The abdomen rocks about 4.5° each way on a crosswise 25 mm shaft, and its backbone is a 30 mm square tube that starts 60 behind the shaft with its centre 163.5 above it. Two arms, one on each side of this tube, must tie it to the shaft for good. Design the arm. The bearings' base plate lies 36.5 below the shaft's centre, so keep clear of it. The drive's rod pulls on the tube 66 to one side of its middle. If the drive jams at mid-stroke with the tail blocked, the rod's force is 1.7 kN up or down, and one arm sees up to 4 kN at the shaft. It is a dry place inside the skin. 40 a year.

Shaft and tube are offset both in height and lengthwise, so the shortest link is a slanting flat plate against the tube's side. I cut it from 5 mm S355 on the laser; both arms are the same part.

Round the shaft it has a boss of 26 mm radius with a 25.3 hole, where it is welded to the shaft. The boss stays 10.5 mm above the bearings' base plate. From there the plate widens from 52 to about 72 as the bending grows. Its top edge laps the tube's side over 75 mm of length, from 70 to 145 behind the shaft, and ends 7 below the tube's top to leave a ledge for the weld.

The rod's offset twists the tube against two arms 35 apart: 1.7 kN x 66 / 35 is 3.2 kN, and half the rod's force on top makes 4 kN on one arm. At the tube this acts about 100 away: 400 N m over 4300 mm³ is 93 MPa, about a quarter of the steel's yield. The thickness is there for welding and sideways stiffness more than for this load.

The model, in CadQuery:

```python
"""Abdomen arm. Joins the waist shaft, its origin, to the square tube. Drawn lying flat: x points to the rear and y up."""

import math
import cadquery as cq

SPINE_TUBE = {"type": "box", "w": 40, "h": 60, "wall": 2, "r": 4}
PLATE = 5
PAD_T = 10
SPINE_Z = 1210
SPINE_TOP = SPINE_Z + SPINE_TUBE["h"]
ABDOMEN_Z = 1480
WAIST_HINGE_Y, PILLOW_H, WAIST_SHAFT = 140, 36.5, 25
WAIST_HINGE_Z = SPINE_TOP + PAD_T + PILLOW_H
BEAM_Y = (200, 1565)


def sin(degrees):
    return math.sin(math.radians(degrees))


def cos(degrees):
    return math.cos(math.radians(degrees))


def polar(length, degrees):
    return (length * cos(degrees), length * sin(degrees))


near, top, boss = BEAM_Y[0] + 10 - WAIST_HINGE_Y, ABDOMEN_Z + 8 - WAIST_HINGE_Z, 26

result = (
    cq.Workplane("XY")
    .moveTo(*polar(boss, -45))
    .lineTo(near + 75, top - 25)
    .lineTo(near + 75, top)
    .lineTo(near, top)
    .lineTo(*polar(boss, 150))
    .threePointArc(polar(boss, 230), polar(boss, -45))
    .close()
    .moveTo(0, 0)
    .circle(WAIST_SHAFT / 2 + 0.15)
    .extrude(PLATE)
)
```
